A vacuum centring ring has a woven screen across its bore. The screen's rim lies under a ledge, and this part carries the screen and holds it there. Depths are measured down from the ledge's underside.

Requirements:
- Housing: 304 stainless, bored 39 ±0.01 mm from the ledge to its lower face at 4.2 mm, with a 0.2 mm chamfer at the mouth and a 0.2 mm corner radius at the ledge. The wall is 1 mm at the lower end.
- Ledge bore, to be kept clear: 35.6 mm.
- Screen: 316L cloth disc, 38.6 mm across, 0.25 mm wire, rim 0.4 to 0.5 mm thick. Its rim must be fixed to this part, with the joint open to inspection beforehand.
- Loads: 105 N downward through the screen, while the cloth pulls inward at 10.7 N per mm of rim.
- Nothing may project below the housing, come loose or trap gas.
- Baked at 150 °C; dry, with friction about 0.15.
- 3,000 a year.

Friction alone can hold this band, so it is a press fit: 39.05 mm outside in the 39 mm bore. With a 2.9 mm fitting height and about 8 MPa of contact pressure, it holds 8 × π × 39 × 2.9 × 0.15 = 430 N. The least interference, 0.03 mm, still leaves about 190 N while the cloth pulls inward, against 105 N, or 121 N if the gas also bears on the band's upper end. The same 304 as the housing keeps that grip through the bake, and it welds to the cloth.

The upper end is a flat land for resistance spots. A 15° lead-in, 0.5 mm high, brings the land down to 38.78 mm. This just covers the 38.6 mm disc, guides the band in and keeps the seam off the fit. The inner edge has a 0.3 mm radius, because loaded wires bend over it.

The bore continues the ledge's 35.6 mm. At 3.6 mm high, the band ends 0.1 to 0.2 mm inside the housing, whichever thickness the rim has. 

It is turned from tube and parted off in one chucking, so the land is square to the fit.

The model, in CadQuery:

```python
"""Retainer. Z = 0 is its lower end, 4.0 to 4.1 mm below the ledge's underside; Z points up."""

from math import radians, tan
import cadquery as cq

BORE = 35.6  # through the ledge and the retainer
CHAMFER = 0.2
BEND_R = 0.3  # the upper inner edge, which the loaded cloth bends over
COUNTERBORE = 39  # open to the lower face, takes the screen and the retainer
RETAINER_H = 3.6  # ends inside the lower face, however far the weld sets the cloth down
INTERFERENCE = 0.05  # 0.03 to 0.07 in the counterbore
LEAD_IN = 0.5
LEAD_ANGLE = 15
RETAINER_D = COUNTERBORE + INTERFERENCE
LAND_D = RETAINER_D - 2 * LEAD_IN * tan(radians(LEAD_ANGLE))

retainer = (
    cq.Workplane("XZ")  # its upper end is the land for the screen's weld
    .polyline([
        (BORE / 2, 0),
        (RETAINER_D / 2, 0),
        (RETAINER_D / 2, RETAINER_H - LEAD_IN),
        (LAND_D / 2, RETAINER_H),
        (BORE / 2, RETAINER_H),
    ])
    .close()
    .revolve(360, (0, 0, 0), (0, 1, 0))
    .faces(">Z").edges(cq.selectors.RadiusNthSelector(0)).fillet(BEND_R)
    .faces("<Z").edges().chamfer(CHAMFER)
)

result = retainer
```
